The power lead of a servo motor enters through a slot in the top of its housing. This part covers the slot, seals it to IP65 and holds the lead. Datum: flat top of the housing z = 0, midway between two threaded holes; x across, y to the rear.

- M3 blind threads at x = ±11.3; flat land from x = -13.7 to 13.7
- Slot 10.5 x 5.6 mm centred at y = 2.4; an open joint crosses the land at y = 9.5
- Gasket 1 mm thick, to be held at 0.8 mm
- Cable 6.2 mm, leaving towards -y with its axis at z = 6; its four cores turn down into the slot
- On the cable: a rubber grommet with a neck 8.9 mm wide and a collar 14.4 x 10.4 x 1.6 mm, and a crimped hexagon 9 mm across flats, 2.5 mm long, to take pull, push and twist
- Free room: z up to 20, y from -23 to 16
- 95 °C, live parts inside; 10,000 a year

Live cores call for an insulating, flame-retardant part, so this is glass-filled nylon of grade V0, moulded with 2 mm walls.

The cable's outlet is a slot 8.4 mm wide, open below. Grommet and hexagon drop in from underneath, and the mould needs no slide. The slot squeezes the grommet's neck by 0.25 mm a side, and a rib behind the collar backs it up.

That rib and a second one form a pocket 9.3 mm wide and 2.8 mm long for the hexagon. Both ribs have slots 6.6 mm wide for the cable and its cores, so the hexagon catches by 1.2 mm on each side. The pocket's sides stop it turning.

Another rib, at y = 7, presses the gasket down ahead of the open joint. The screws clamp steel sleeves 4 mm long in seats 3.2 mm high, which fixes the gasket's gap at 0.8 mm. Recesses open to the sides give access to the screws. The hood measures 30 x 23 x 12.6 mm.

CAD program (CadQuery, mm):

```python
"""Power hood, with the outlet toward -y. Its foot is z = 0, which lies on the pressed gasket, 0.8 above the housing's top."""

from math import degrees, radians, tan
import cadquery as cq

MOULD_DRAFT = 1
GASKET_GAP = 0.8
LIMITER_D = 4.5
LIMITER_L = 4
LIMITER_FIT = 0.05
SCREW_SEAT = LIMITER_L - GASKET_GAP
HOOD_W = 30
HOOD_L = 23
HOOD_H = 12.6
HOOD_WALL = 2
HOOD_TOP_W, HOOD_SKIRT, HOOD_BACK, HOOD_TOP_L = 17, 2.6, 5.8, 16
HOOD_SCREW_X = 11.3
HOOD_RECESS = 6.6
RECESS_EDGE = 0.4
OUTLET_H = 5.2
OUTLET_W = 8.4
GROMMET_END = -7.6
HOOD_RIB, HOOD_RIB_DRAFT, HOOD_ROOT_R, HOOD_COLUMN, HOOD_ROOM_W = 1.4, 0.5, 0.4, 9.6, 24
HOOD_RIB_Y = 7  # this rib presses the gasket ahead of the open joint
ANCHOR_AF = 9
ANCHOR_L = 2.5
ANCHOR_PLAY = 0.3
ANCHOR_SLOT = 6.6
ANCHOR_Y = GROMMET_END + HOOD_RIB + (ANCHOR_L + ANCHOR_PLAY) / 2


def lean(height, angle):
    return height * tan(radians(angle))


def outline(points, plane="XZ", origin=(0, 0, 0)):
    """A closed polygon; in the default plane, its points are (x, z)."""
    return cq.Workplane(plane, origin=origin).polyline(points).close()


def corners(part, above):
    """The edges higher than z = above at which two faces meet at an angle."""
    found = []
    for edge in part.Edges():
        middle = edge.positionAt(0.5)
        if middle.z > above:
            pair = [face.normalAt(middle) for face in edge.ancestors(part, "Face").Faces()]
            if len(pair) == 2 and degrees(pair[0].getAngle(pair[1])) > 20:
                found.append(edge)
    return found


def hood_body(inset):
    """The hood's solid, drawn in by inset: sloped sides and a sloped back on a low skirt."""
    w, l, h, knee = HOOD_W / 2 - inset, HOOD_L / 2 - inset, HOOD_H - inset, inset * 0.3
    top_w, top_back, skirt, back = HOOD_TOP_W / 2 - inset / 2, HOOD_TOP_L - HOOD_L / 2 - inset * 0.4, HOOD_SKIRT - knee, HOOD_BACK - knee
    front_view = outline([(-w, 0), (w, 0), (w - lean(skirt, 2), skirt), (top_w, h), (-top_w, h), (lean(skirt, 2) - w, skirt)])
    side_view = outline([(-l, 0), (l, 0), (l - lean(back, 2), back), (top_back, h), (lean(h, 2) - l, h)], "YZ")
    return (
        front_view.extrude(HOOD_L, both=True)
        .intersect(side_view.extrude(HOOD_W, both=True))
        .edges()
        .filter(lambda e: e.Center().z > 0.1)
        .fillet(0.7)
    )


def rib(plane, origin, length):
    """A straight rib, centred on origin and thicker toward its root at the top."""
    foot = HOOD_RIB / 2
    root = foot + lean(HOOD_H, HOOD_RIB_DRAFT)
    return outline([(-foot, 0), (foot, 0), (root, HOOD_H), (-root, HOOD_H)], plane, origin).extrude(length / 2, both=True)


def hood_room():
    """The hood's hollow, round two screw columns, the anchor's pocket, whose front rib backs up the grommet, and the sealing rib"""
    pocket = ANCHOR_AF + ANCHOR_PLAY, ANCHOR_L + ANCHOR_PLAY
    draft = lean(HOOD_H, HOOD_RIB_DRAFT)
    front_y = GROMMET_END + HOOD_RIB / 2

    ribs = rib("YZ", (0, front_y, 0), HOOD_W + HOOD_COLUMN)
    ribs = ribs.union(rib("YZ", (0, HOOD_RIB_Y, 0), HOOD_W + HOOD_COLUMN))
    ribs = ribs.union(rib("YZ", (0, ANCHOR_Y + (pocket[1] + HOOD_RIB) / 2, 0), HOOD_W))

    column = cq.Workplane(
        obj=cq.Solid.makeCone(HOOD_COLUMN / 2, HOOD_COLUMN / 2 + draft, HOOD_H, cq.Vector(HOOD_SCREW_X, 0, 0))
    )
    ribs = ribs.union(column).union(column.rotate((0, 0, 0), (0, 0, 1), 180))

    inner, outer = HOOD_ROOM_W / 2, HOOD_ROOM_W / 2 + HOOD_COLUMN
    for side in (-1, 1):
        wall = outline(
            [(side * inner, 0), (side * outer, 0), (side * outer, HOOD_H), (side * (inner - draft), HOOD_H)],
            origin=(0, (front_y + HOOD_RIB_Y) / 2, 0),
        ).extrude((HOOD_RIB_Y - front_y) / 2, both=True)
        ribs = ribs.union(wall)
        ribs = ribs.union(rib("XZ", (side * (pocket[0] + HOOD_RIB) / 2, ANCHOR_Y, 0), pocket[1] + HOOD_RIB))

    room = hood_body(HOOD_WALL).cut(ribs)
    hollow = arch(GROMMET_END - 1, ANCHOR_SLOT).extrude(GROMMET_END)
    for solid in room.solids().vals():
        hollow = hollow.union(cq.Workplane(obj=solid.fillet(HOOD_ROOT_R, corners(solid, 0.2))))
    return hollow


def arch(y, width):
    """A passage's outline at y: round over the cable and open below."""
    r = width / 2
    foot = r + lean(OUTLET_H, 2)
    return (
        cq.Workplane("XZ", origin=(0, y, 0))
        .moveTo(-r, OUTLET_H)
        .lineTo(-foot, 0)
        .lineTo(foot, 0)
        .lineTo(r, OUTLET_H)
        .threePointArc((0, OUTLET_H + r), (-r, OUTLET_H))
        .close()
    )


def outlet_slot():
    return arch(-HOOD_L / 2 - 1, OUTLET_W).extrude(-(HOOD_WALL + 2))


def screw_recess():
    """The recess over the screw at +x, round toward the middle and open at the hood's side."""
    r = HOOD_RECESS / 2
    top = r + lean(HOOD_H - SCREW_SEAT, MOULD_DRAFT)
    origin = (HOOD_SCREW_X, 0, 0)
    end = outline([(0, SCREW_SEAT), (r, SCREW_SEAT), (top, HOOD_H), (0, HOOD_H)], "YZ", origin).revolve(180, (0, 0, 0), (0, 1, 0))
    channel = outline([(-r, SCREW_SEAT), (r, SCREW_SEAT), (top, HOOD_H), (-top, HOOD_H)], "YZ", origin).extrude(HOOD_W)
    return channel.union(end).faces("<Z").edges().fillet(HOOD_ROOT_R / 2)


recess = screw_recess()
hood = hood_body(0).cut(recess).cut(recess.rotate((0, 0, 0), (0, 0, 1), 180))
hood = hood.newObject(corners(hood.val(), SCREW_SEAT + 1)).fillet(RECESS_EDGE)
hood = hood.cut(hood_room()).cut(outlet_slot())
hood = hood.cut(
    cq.Workplane("XY")
    .pushPoints([(-HOOD_SCREW_X, 0), (HOOD_SCREW_X, 0)])
    .circle((LIMITER_D - LIMITER_FIT) / 2)
    .extrude(SCREW_SEAT)
)

result = hood
```
